To take up side play in a folding knife's blade, the owner turns one screw with an ordinary driver. The screw enters from the far side of the handle and pulls on a fixed shaft tapped M3, 5.5 mm deep. Its head goes into a pocket 6.8 mm across and 1.5 mm deep, on a floor with a 5.2 mm hole; the shaft's end lies 1.0 mm beyond that floor. Nothing should stand proud on this side. The setting has to survive years of opening and closing, in sweat and rain, and we build 50,000 knives a year.

Stainless 304 resists sweat and is soft enough to cold head with its socket, after which the thread is rolled. At 50,000 a year that beats turning each one.

The head is 6.5 mm across, so it bears on a ring 0.65 mm wide round the 5.2 mm hole. It is 1.4 mm high with a low dome and stays 0.1 mm below the surface. A size 8 six-lobe socket, 0.8 mm deep, leaves 0.6 mm of metal beneath it. It has the full size 8 form, 2.4 mm across the lobes and 1.75 mm across the flutes. Rounding shortens the lobes, so their sharp corners are set out 3.1 mm across. From corners 2.74 mm across, the rounded lobes would measure only 2.17 mm, and a size 8 driver, at about 2.3 mm, would not go in.

The shank is 5 mm long and enters the shaft by 4 mm, or eight pitches less the end chamfer. It stops 1.5 mm short of the thread's end, so there is travel left for taking up play. The thread may run out within 0.75 mm of the head, because the shaft starts only at 1.0 mm. Threadlocker holds the setting, and a driver can still break it loose.

The part in CadQuery (millimetres):

```python
"""Pivot screw."""

from math import asin, cos, hypot, radians, sin
import cadquery as cq

HEAD_D = 6.5
CHAMFER = 0.2
M3 = 3
PIVOT_SCREW_L = 5
PIVOT_SCREW_H = 1.4
SOCKET_8, SOCKET_DEPTH = 2.4, 0.8  # ISO 10664 no. 8 in the pivot screw


def button_head(d, rim, dome):
    """A round head with a spherical top, standing on z = 0."""
    radius = ((d / 2) ** 2 + dome**2) / (2 * dome)
    half = asin(d / 2 / radius) / 2
    middle = (radius * sin(half), rim + dome - radius * (1 - cos(half)))
    return (
        cq.Workplane("XZ")
        .lineTo(d / 2, 0)
        .lineTo(d / 2, rim)
        .threePointArc(middle, (0, rim + dome))
        .close()
        .revolve(360, (0, 0, 0), (0, 1, 0))
    )


def six_lobes(across, depth):
    """A driver socket: lobes and flutes in turn."""
    # once rounded, these corners measure 1 x across over the lobes and 0.73 x across over the flutes
    reaches = [0.647 * across, 0.324 * across] * 6
    points = [(reach * cos(radians(30 * i)), reach * sin(radians(30 * i))) for i, reach in enumerate(reaches)]
    return (
        cq.Workplane("XY")
        .polyline(points)
        .close()
        .extrude(depth)
        .edges("|Z")
        .filter(lambda e: hypot(e.Center().x, e.Center().y) > 0.5 * across)
        .fillet(0.1 * across)
        .edges("|Z")
        .filter(lambda e: hypot(e.Center().x, e.Center().y) < 0.35 * across)
        .fillet(0.17 * across)
    )


head = button_head(HEAD_D, PIVOT_SCREW_H / 2, PIVOT_SCREW_H / 2)
d = M3
length = PIVOT_SCREW_L
socket = SOCKET_8

shank = cq.Workplane("XY").circle(d / 2).extrude(-length).faces("<Z").edges().chamfer(CHAMFER)

result = head.union(shank).cut(
    six_lobes(socket, SOCKET_DEPTH).translate((0, 0, PIVOT_SCREW_H - SOCKET_DEPTH))
)
```
